A roller conveyor stands on four legs of 40 mm square tube, and each leg needs a link that holds it upright yet lets it be unscrewed. The leg's top bears on the bed's underside, which is the datum, and its outer face is flush with the bed's side sheet. That sheet has four M6 nuts, 17 mm to each side of the leg's middle, at 17 and 70 mm up. Heads of other screws begin 80 mm up. A 300 N shove along the conveyor puts about 36 N m on each joint. The yearly need is 240.

The leg itself carries the weight, so this link only resists tipping. A flat plate across the flush faces does that: 5 mm S235, laser cut, welded to the leg and screwed to the bed.

It overlaps the leg by 38 mm and rises 79 mm above the underside, just below the other screws' heads. At the joint it is 64 mm wide, which gives 36,000 / (5 × 64²/6) = 11 MPa. Down on the leg it tapers to 32 mm, so its foot lies inside the leg's 40 mm face and leaves 4 mm at each side for the weld.

Four 6.6 mm holes match the nuts. Their centres are 31.5 mm from the middle of the group, so each screw takes about 36,000 / (4 × 31.5) = 290 N. The plate is symmetrical and fits any of the four legs.

The model, in build123d:

```python
"""Leg plate. Its foot is y = 0, and the bed's underside is y = 38; LEG_PLATE_Z and the heights in LEG_SCREWS count from the floor."""

from build123d import *

CLEAR = {3: 3.4, 4: 4.5, 5: 5.5, 6: 6.6, 8: 9, 10: 11, 12: 13.5, 16: 17.5, 20: 22}


def grid(xs, ys):
    return [(x, y) for x in xs for y in ys]


def both(value, about=0):
    return (about - value, about + value)


LEG = 40
LEG_PLATE, LEG_PLATE_Z, LEG_SCREWS = (64, 117, 5), 437, grid(both(17), (492, 545))


def moved(points, x=0, y=0):
    return [(p[0] + x, p[1] + y) for p in points]


def rounded(*corners):
    """An outline through (x, y) or (x, y, radius)."""
    with BuildSketch() as shape:
        points = [c[:2] for c in corners]
        area = sum(a[0] * b[1] - a[1] * b[0] for a, b in zip(points, points[1:] + points[:1]))
        Polygon(*(points if area > 0 else points[::-1]), align=None)
        for x, y, *radius in corners:
            if radius:
                fillet(shape.vertices().sort_by_distance((x, y, 0))[0], radius[0])
    return shape.sketch


def holes(points, d):
    """Through holes along z in the piece that is being built."""
    with Locations(*points):
        Hole(d / 2)


width, high, t = LEG_PLATE
with BuildPart() as plate:
    extrude(rounded((-LEG / 2 + 4, 0), (LEG / 2 - 4, 0), (width / 2, 38), (width / 2, high, 5), (-width / 2, high, 5), (-width / 2, 38)), t)
    holes(moved(LEG_SCREWS, 0, -LEG_PLATE_Z), CLEAR[6])

result = plate.part
```
